A dirt basket hangs in the underside of a pool robot, held at each end by one of these. It must snap in when pushed up and let go to a thumb. Full of water the basket weighs 25 N, and one end may take it all.

Datum: the hull's downward-facing seat and the axis of its blind hole for a 3.5 mm screw.
- The basket's three ribs, at 7 mm pitch, are 1.5 mm wide at their undersides and end there 10.9 mm from the axis. Their undersides lie 48 mm below the seat and rise 5° away from the axis. Upward the ribs widen to 2.4 mm and run out into the basket's rim, 10.4 mm from the axis, which must pass the hook too.
- The bay round the part is 22.8 mm wide at the seat and 25 mm at its mouth, 61 mm down. Its back wall is 5.4 mm behind the axis at the seat and 6.5 mm at the mouth.

It works in chlorinated water and sand, and is opened daily. 100,000 a year.

The part is a spring that is bent every day, so it is acetal, moulded as one hook, arm and foot.

The foot is 3 mm thick and screwed to the seat. From it hangs an arm 22 mm wide and 2.8 mm thick. The hook reaches 4.4 mm inward and takes the ribs over 3.5 mm. To free them the arm bends 3.5 mm, and 4 mm as the rim passes, over 45 mm: a strain of 1.5 × 2.8 × 4 / 45² = 0.8%, and about 14 N at the hook. That suits a thumb and is safe for acetal.

Under 25 N the ribs press about 4 mm from the arm's middle, which gives 3.5 N/mm² in bending. The foot bears more: the load hangs 12.7 mm from the screw's axis, where 18.1 mm of width is left beside the hole, and gives 25 × 12.7 × 6 / (18.1 × 3²) = 12 N/mm². Acetal yields at about 65 N/mm².

The load's offset swings the hook out by 25 × 4 × 45² / (2 × 2700 × 40) = 0.9 mm, with 2700 N/mm² for acetal and 40 mm⁴ for the arm. The hook's top has the same 5° rake as the ribs, which pulls it in with 2.2 N and takes back 0.6 mm. About 3 mm of the hold remains, so the load can't shake it off.

Below the hook the arm flares outward. The flare leads the basket in and gives the thumb its hold. The mould opens along the width, with one pin for the screw hole.

CAD program (FreeCAD, mm):

```python
"""Basket catch. A spring arm that hangs from its foot; the basket lies toward -x. Its flared end leads the basket in and takes the thumb.
The hull's seat lies at z = 72, and the screw's axis at x = 10, y = 0."""

import math
import FreeCAD as App
import Part
from FreeCAD import Vector

RIB_DRAFT = 0.6
LARGE_CLEAR = 3.9
FLOOR_Z = 11
CATCH_W, CATCH_T, CATCH_FOOT, CATCH_TOP, CATCH_SCREW = 22, 2.8, 15, 72, 10
CATCH_HOOK = 4.4
CATCH_Z = 24
CATCH_RAKE = 5
CATCH_FLARE = 4


def drafted(outline, width, draft):
    """The outline (x, z) stands at y = 0 and narrows toward both sides. Its inner corners become cones."""
    points = [Vector(x, 0, z) for x, z in outline]
    count = len(points)
    inward = []
    for i, p in enumerate(points):
        along = points[(i + 1) % count] - p
        inward.append(Vector(-along.z, 0, along.x).normalize())

    inset = width / 2 * slope(draft)
    faces = []
    for side in (-1, 1):
        shift = Vector(0, side * width / 2, 0)
        corners, arcs = [], []
        for i, p in enumerate(points):
            a, b = inward[i - 1], inward[i]
            if a.cross(b).y > 0:  # inner corner
                start, end = p + shift + a * inset, p + shift + b * inset
                middle = p + shift + (a + b).normalize() * inset
                arcs.append(Part.Arc(start, middle, end).toShape())
                line = Part.LineSegment(p, start).toShape()
                faces.append(line.revolve(p, Vector(0, 1, 0), math.degrees(a.getAngle(b))))
            else:
                start = end = p + shift + (a + b) * (inset / (1 + a.dot(b)))
                arcs.append(None)
            corners.append((start, end))

        rim = []
        for i, p in enumerate(points):
            j = (i + 1) % count
            start, end = corners[i][1], corners[j][0]
            if arcs[i]:
                rim.append(arcs[i])
            rim.append(Part.LineSegment(start, end).toShape())
            faces.append(Part.Face(Part.makePolygon([p, points[j], end, start, p])))
        faces.append(Part.Face(Part.Wire(rim)))

    skin = Part.makeCompound(faces)
    skin.sewShape()
    return Part.makeSolid(skin.Shells[0])


def slope(angle):
    return math.tan(math.radians(angle))


foot = CATCH_TOP - 3
outline = [(CATCH_FLARE, FLOOR_Z + 1), (CATCH_FLARE + 2.2, FLOOR_Z + 2.7), (CATCH_T, FLOOR_Z + 7.2), (CATCH_T, foot - 1.2), (CATCH_T + 1.2, foot),
           (CATCH_FOOT, foot), (CATCH_FOOT, CATCH_TOP), (0, CATCH_TOP), (0, CATCH_Z), (-CATCH_HOOK, CATCH_Z + CATCH_HOOK * slope(CATCH_RAKE)),
           (-CATCH_HOOK, CATCH_Z - 0.8)]
catch = drafted(outline, CATCH_W, RIB_DRAFT)
catch = catch.cut(Part.makeCylinder(LARGE_CLEAR / 2, CATCH_TOP - foot + 2, Vector(CATCH_SCREW, 0, foot - 1)))

result = catch
Part.show(result)
```
